We need the middle body of a fanless servo motor. It holds the stator stack and takes its heat away. Datum: front face z = 0, rear face z = -153, y up.

The steel stack has a rim of 107.23 ± 0.055 and lies from z = -30 to -100, entering from the front. A tab 4 wide reaches radius 54.1 at the top. Behind it, live pads reach radius 50 and need 4 mm of air. Both end castings have spigots of 108.96 js7, 6 long, each with an O-ring round it. At each end a 3 x 10 spring pin at (-16.5, -55.3) stands out 4. Four M5 bolts pass right through at (-30.5, 53) and every 90°. Leave a way for a key to M8 screws with 16 mm washers at (±46, ±46).

The stack must pass 30 N m, with the seat anywhere from -15 to 129 °C. The room is 130 square. Quantity: 10,000 a year.

One section runs the whole length, so this is an extrusion, sawn and then bored from both ends. Flats 117 apart and four corner channels leave the way for the key. The lobes beside the channels are hollow, and the M5 bolts run in four of them.

The stack seat is 107 H6. At 129 °C aluminium outgrows the steel by 0.135 mm, and the least grip of 0.153 outlasts that by nearly 0.02, which at a friction of 0.15 still holds about 100 N m. At -15 °C the grip can reach 0.33 mm, which strains the 2.8 mm wall at the channel roots to about 0.33 / 107 x 69,000 = 213 MPa. 6061-T6 yields at 240; 6063-T6, at 170, would not do.

The bore is extruded at 104, so every seat is cut. A shoulder of 106 stops the stack at z = -100. Behind it the bore is 108, which keeps the 4 mm of air. A broached keyway 4.1 wide takes the tab. Both ends are bored 109 H7 with lead-ins for an O-ring.

The model, in FreeCAD:

```python
"""Stator housing. z = 0 is its front face."""

import math
import FreeCAD as App
import Part
from FreeCAD import Vector

BODY = 117  # the extrusion across flats
FLAT = 63  # width of each flat
LOBE_BEVEL = (4, 2)  # bevel beside a flat: across, down
CHANNEL_ROOT = 38  # where the walls of a corner channel would meet, on both axes
CHANNEL_R = 10
LOBE_WALL, HOLLOW_END, HOLLOW_R = 2.2, 2.5, 1  # the hollow of each lobe: its wall, narrow end and corners
LOBE_SCREW = (30.5, 53)
FLANGE_L = 22
HOUSING_L = 153
Z_HOUSING = -FLANGE_L
LEAD = 0.5  # lead-in chamfers
SPIGOT_D = 109
SPIGOT_L = 6
DOWEL_AT, DOWEL_LOBE, BESIDE_DOWEL = (16.5, 55.3), 2, 20  # as in the first lobe; the lobe that it stands in; where that lobe's hollow starts
DOWEL_D = 3
DOWEL_L = 10
DOWEL_OUT = 4
SHEET = 0.35
SHEETS = 200
STACK = SHEET * SHEETS
Z_STACK = -52  # its front face, from the motor's mounting face, which lies FLANGE_L ahead of this part
Z_STACK_END = Z_STACK - STACK
STATOR_D = 107
SHOULDER_D, SHOULDER_L, HEAD_ROOM_D = 106, 3, 108  # the stack's stop, and the bore behind it, which keeps 4 of air to the board's pads
TAB_W, TAB_TO, TAB_PLAY = 4, 54.1, (0.05, 0.15)  # clocks the stack in a broached keyway; play at its sides and its tip
DRILL_POINT = 140

ORIGIN, X, Z = Vector(0, 0, 0), Vector(1, 0, 0), Vector(0, 0, 1)


def tan(degrees):
    return math.tan(math.radians(degrees))


def turned(point, degrees):
    c, s = math.cos(math.radians(degrees)), math.sin(math.radians(degrees))
    return (point[0] * c - point[1] * s, point[0] * s + point[1] * c, *point[2:])


def pattern(point, count):
    return [turned(point, 360 * k / count) for k in range(count)]


COVER_SCREWS = pattern(LOBE_SCREW, 4)
TIE_BOLTS = pattern((-LOBE_SCREW[0], LOBE_SCREW[1]), 4)
DOWEL = turned(DOWEL_AT, 90 * DOWEL_LOBE)
PINNED_LOBE = [COVER_SCREWS[DOWEL_LOBE]]
OTHER_LOBES = [screw for screw in COVER_SCREWS if screw not in PINNED_LOBE]


def outline(points):
    """A polygon; a third number rounds that corner."""
    corners = []
    for before, point, after in zip(points[-1:] + points[:-1], points, points[1:] + points[:1]):
        p = Vector(point[0], point[1], 0)
        if len(point) == 2:
            corners.append([p])
            continue
        r = point[2]
        a = (Vector(before[0], before[1], 0) - p).normalize()
        b = (Vector(after[0], after[1], 0) - p).normalize()
        half = a.getAngle(b) / 2
        reach = r / math.tan(half)
        middle = p + (a + b).normalize() * (r / math.sin(half) - r)
        corners.append([p + a * reach, middle, p + b * reach])
    edges = []
    for corner, following in zip(corners, corners[1:] + corners[:1]):
        if len(corner) == 3:
            edges.append(Part.Arc(*corner).toShape())
        edges.append(Part.makeLine(corner[-1], following[0]))
    return Part.Face(Part.Wire(edges))


def revolved(points):
    """A solid about z, from the (radius, z) corners of half its section."""
    corners = [Vector(r, 0, z) for r, z in points]
    return Part.Face(Part.makePolygon(corners + corners[:1])).revolve(ORIGIN, Z, 360)


def plain_hole(d, deep):
    """A blind hole from z = 0 down, with the drill's point."""
    return revolved([(0, 1), (d / 2, 1), (d / 2, -deep), (0, -deep - d / 2 / tan(DRILL_POINT / 2))])


def frame_outline():
    """Four flats and four corner channels, through which a key reaches the flange bolts."""
    half, wall = BODY / 2, FLAT / 2 + LOBE_BEVEL[0]
    lobe = [(half, FLAT / 2, 1.5), (half - LOBE_BEVEL[1], wall, 2)]
    corner = lobe + [(CHANNEL_ROOT, CHANNEL_ROOT, CHANNEL_R)] + [(y, x, r) for x, y, r in lobe[::-1]]
    return outline([turned(p, 90 * k) for k in range(4) for p in corner])


def lobe_hollows(screws, inner, start=None):
    """The hollow of each lobe in which one of these screws stands, outside the radius inner.

    start cuts it short, measured from the middle of the flat."""
    top = BODY / 2 - LOBE_WALL
    start = start or math.sqrt(inner ** 2 - (top - HOLLOW_END) ** 2)
    flank = [(FLAT / 2 + LOBE_BEVEL[0] - LOBE_WALL, top, 2.5), (CHANNEL_ROOT - LOBE_WALL, CHANNEL_ROOT)]
    hollow = outline([(start, CHANNEL_ROOT), (start, top), *flank]).extrude(Vector(0, 0, -HOUSING_L))
    hollow = hollow.cut(Part.makeCylinder(inner, HOUSING_L, Vector(0, 0, -HOUSING_L)))
    # The sharp corners stand at the start or on the radius inner
    sharp = []
    for edge in hollow.Edges:
        at = edge.CenterOfMass
        if edge.BoundBox.ZLength > 1 and (abs(at.x - start) < 0.01 or abs(math.hypot(at.x, at.y) - inner) < 0.01):
            sharp.append(edge)
    hollow = hollow.makeFillet(HOLLOW_R, sharp)
    mirrored = hollow.mirror(ORIGIN, X)
    hollows = []
    for k in range(4):
        if turned(LOBE_SCREW, 90 * k) in screws:
            hollows.append(hollow.rotated(ORIGIN, Z, 90 * k))
        if turned((-LOBE_SCREW[0], LOBE_SCREW[1]), 90 * k) in screws:
            hollows.append(mirrored.rotated(ORIGIN, Z, 90 * k))
    return hollows


def housing_bore():
    """From the front: spigot seat, stator seat, the stack's stop, room for the winding's head and the rear spigot seat."""
    spigot, seat, stop, room, deep = SPIGOT_D / 2, STATOR_D / 2, SHOULDER_D / 2, HEAD_ROOM_D / 2, SPIGOT_L + 1
    shoulder = Z_STACK_END - Z_HOUSING
    front = [(spigot + LEAD, 0), (spigot, -2 * LEAD), (spigot, -deep), (seat, -deep - 2), (seat, shoulder), (stop, shoulder)]
    rear = [(spigot + LEAD, -HOUSING_L), (spigot, 2 * LEAD - HOUSING_L), (spigot, deep - HOUSING_L), (room, deep + 1 - HOUSING_L), (room, shoulder - SHOULDER_L - 1), (stop, shoulder - SHOULDER_L)]
    return revolved([(0, 0), *front, *rear[::-1], (0, -HOUSING_L)])


housing = frame_outline().extrude(Vector(0, 0, -HOUSING_L))
hollows = lobe_hollows(OTHER_LOBES + TIE_BOLTS, SPIGOT_D / 2 + 2)  # the tie bolts run in four of them
hollows += lobe_hollows(PINNED_LOBE, SPIGOT_D / 2 + 2, start=BESIDE_DOWEL)
for hollow in hollows:
    housing = housing.cut(hollow)

# Bores, keyway and the spring pins' holes
housing = housing.cut(housing_bore())
keyway_w = TAB_W + 2 * TAB_PLAY[0]
housing = housing.cut(Part.makeBox(keyway_w, TAB_TO + TAB_PLAY[1], HOUSING_L, Vector(-keyway_w / 2, 0, -HOUSING_L)))
pin_hole = plain_hole(DOWEL_D, DOWEL_L - DOWEL_OUT)
housing = housing.cut(pin_hole.translated(Vector(DOWEL[0], DOWEL[1], 0)))
housing = housing.cut(pin_hole.rotated(ORIGIN, X, 180).translated(Vector(DOWEL[0], DOWEL[1], -HOUSING_L)))

result = housing
Part.show(result)
```
